Needed: 6,000 pins a year to carry two drive rollers in the forked end of a gripper's piston rod. The rod is round, 9.9 mm across, in hard-anodised aluminium; its fork is 5.3 mm wide about the rod's axis, with 2.975 mm holes through both cheeks, the upper one countersunk to 3.6 mm on top, and the rollers, each 2.55 mm long with a 3.0 mm bore, lie loose one above the other and put up to 94 N each on the pin, along the rod. It goes in from above, must stay put through 180 push-pull cycles a minute without stressing the thin cheeks, and has to fit with the rod inside a 21 mm bore.

A press fit would load the cheeks all the time, so the pin slips in at 2.96 mm. A 4.2 mm head holds it above, and an E-clip below.

The clip groove has a 1.9 mm floor and starts 10.0 mm below the head, 0.1 mm clear of the 9.9 mm rod. Below the head the pin is 11.8 mm long. Its last 0.7 mm tapers at 30° to line up the loose rollers as it drops through.

With the load at each roller's middle and the support at the cheek's middle, 94 N × 2.5 mm bends the pin to about 92 MPa. Strength is no problem; wear under the rollers is. It is therefore 16MnCr5, turned with its head in one piece, case-hardened about 0.3 mm deep and ground. The core stays tough at the groove.

The model, in CadQuery:

```python
"""Centre pin. z = 0 is the underside of the head."""

import math
import cadquery as cq

HOLE_CHAMFER = 0.3  # on the head's upper rim
BORE = 20
LEAD_ANGLE = 30
CENTRE_PIN_D = 2.96
PIN_HEAD_D, PIN_HEAD_H = 4.2, 1
CENTRE_PIN_L, PIN_LEAD, PIN_END_PLAY = 11.8, 0.7, 0.1  # below the head; its tapered end lines up the rollers
PIN_GROOVE = (1.9, 0.55)
ROLLER_CHAMFER = 0.15
ROD_D = 9.9


def slope(angle):
    return math.tan(math.radians(angle))


PIN_GROOVE_AT = -ROD_D - PIN_END_PLAY - PIN_GROOVE[1]
PIN_END_D = CENTRE_PIN_D - 2 * PIN_LEAD * slope(LEAD_ANGLE)


def turned(points):
    """A closed half section (r, z), revolved about z."""
    return cq.Workplane("XZ").polyline(points).close().revolve(360, (0, 0), (0, 1))


def groove(floor, width, at, outer=BORE):
    """The ring that cuts a groove round a turned piece."""
    return turned([(floor / 2, at), (outer / 2, at), (outer / 2, at + width), (floor / 2, at + width)])


r, head, edge = CENTRE_PIN_D / 2, PIN_HEAD_D / 2, HOLE_CHAMFER
result = turned([(0, -CENTRE_PIN_L), (PIN_END_D / 2, -CENTRE_PIN_L), (r, PIN_LEAD - CENTRE_PIN_L), (r, -ROLLER_CHAMFER), (r + ROLLER_CHAMFER, 0),
                 (head, 0), (head, PIN_HEAD_H - edge), (head - edge, PIN_HEAD_H), (0, PIN_HEAD_H)]).cut(groove(*PIN_GROOVE, PIN_GROOVE_AT))
```
